- A pivot pin for a loader grapple, used at both lid hinges and at the rear of the cylinder.
- Datum: outer face of the first of two 10 mm brackets. Their inner faces are 65 mm apart, and their bores are 20.3 mm.
- At the hinges it turns in lined bushes with a 20.07 mm bore.
- At the cylinder it carries 26 kN through an eye 48 mm wide, centred between the brackets.
- The brackets are welded and may end up a little wide; allow 3 mm of end float.
- It must come out in the field with hand tools, and may stand out 40 mm at either side.
- Greased, but wet and muddy.
- Three per grapple, 3,600 a year.

Bending at the cylinder decides the steel. Each bracket takes 13 kN, and the lever to the middle of the eye's half is 25.5 mm: 332 Nm on 782 mm³ gives 424 MPa. S355 would yield. Quenched and tempered 42CrMo4 has about 750 MPa at this size.

The shank is 19.97 mm, for 0.1 mm of play in the bushes. It is turned from bar sold quenched and tempered, cross drilled, ground and zinc plated. A groove 3 mm wide under the head, 18.3 mm in diameter, gives the grinding wheel room to run out.

A 30 x 8 mm head stops one side. At the other, a split pin over a 3 mm washer can be pulled with pliers. Its 5 mm hole is centred 8.5 mm past the bracket: washer, 3 mm of float and half the hole. The pin ends 20 mm past the bracket, which leaves 9 mm of metal beyond the hole. Chamfers of 1.5 mm lead it through the bores.

CAD program (CadQuery, mm):

```python
"""Long pin."""

import cadquery as cq

PLATE = 10  # each bracket
EAR_GAP = 65
BORE = 20
PIN, PIN_HEAD, PIN_HEAD_H, PIN_CHAMFER = BORE - 0.03, 30, 8, 1.5  # h8 when plated, as the bushes ask
RELIEF, RELIEF_W, RELIEF_FLAT, RELIEF_R = 18.3, 3, 1.2, 0.8  # under the head, for the grinding wheel
LONG_GRIP = EAR_GAP + 2 * PLATE
WASHER_T = 3
COTTER, END_FLOAT, PIN_END = 5, 3, 20  # ISO 1234 split pin's hole; room for brackets that are welded wide; from the bracket to the pin's end
COTTER_GAP = WASHER_T + END_FLOAT + COTTER / 2

grip = LONG_GRIP

end = -grip - PIN_END
part = (
    cq.Workplane("XZ")
    .moveTo(0, end)
    .lineTo(PIN / 2, end)
    .lineTo(PIN / 2, -RELIEF_W)
    .lineTo(RELIEF / 2, -RELIEF_FLAT)
    .lineTo(RELIEF / 2, -RELIEF_R)
    .tangentArcPoint((RELIEF_R, RELIEF_R), relative=True)
    .lineTo(PIN_HEAD / 2, 0)
    .lineTo(PIN_HEAD / 2, PIN_HEAD_H)
    .lineTo(0, PIN_HEAD_H)
    .close()
    .revolve(360, (0, 0), (0, 1))
    .faces("<Z or >Z")
    .edges()
    .chamfer(PIN_CHAMFER)
)
cotter_hole = (
    cq.Workplane("XZ", origin=(0, 0, -grip - COTTER_GAP))
    .circle(COTTER / 2)
    .extrude(PIN, both=True)
)

result = part.cut(cotter_hole)
```
